A loose deck panel over the drained basin of a polypropylene wet bench lies on three cross-members and is lifted out for cleaning. Each spans the 780 mm between the bench's side wall and a divider, with its top at the panel's underside; the basin's floor lies 65 mm below that level at its shallowest, and rinse water must run freely beneath to a drain at the back. Allow for a 12 kg polishing plate put down on the deck, 120 N in the middle of one member, in daily contact with water and dilute ammonia, peroxide and acid; 60 are needed a year.

The bearer is a plain strip, 780 x 50 x 10 mm, routed from the same polypropylene sheet as the cabinet so that its ends can be welded to the walls.

It stands on edge, because stiffness is what polypropylene lacks. With welded ends, 120 N in the middle bends it by 120 x 780³/(192 x 1,300 x 104,000) = 2.2 mm. The same strip laid flat would be 25 times as flexible. The bending stress is 120 x 780/8 = 11,700 N mm over 4,170 mm³, about 3 MPa.

The 50 mm height leaves 15 mm above the basin's floor at the shallowest place, so water passes under the whole length and the strip needs no drain holes. The top edge is straight and bare, since the panel only rests on it.

The model, in FreeCAD:

```python
"""Deck bearer, drawn lying flat about its middle; in the bench it stands on edge, with y up."""

import FreeCAD as App
import Part
from FreeCAD import Vector

WALL = 10  # polypropylene sheet
HALF = 600
INSIDE = HALF - WALL
DIVIDER_X = 190
BEARER_H = 50

length = DIVIDER_X + INSIDE
width = BEARER_H
thick = WALL

sheet = Part.makeBox(length, width, thick, Vector(-length / 2, -width / 2, 0))

result = sheet
Part.show(result)
```
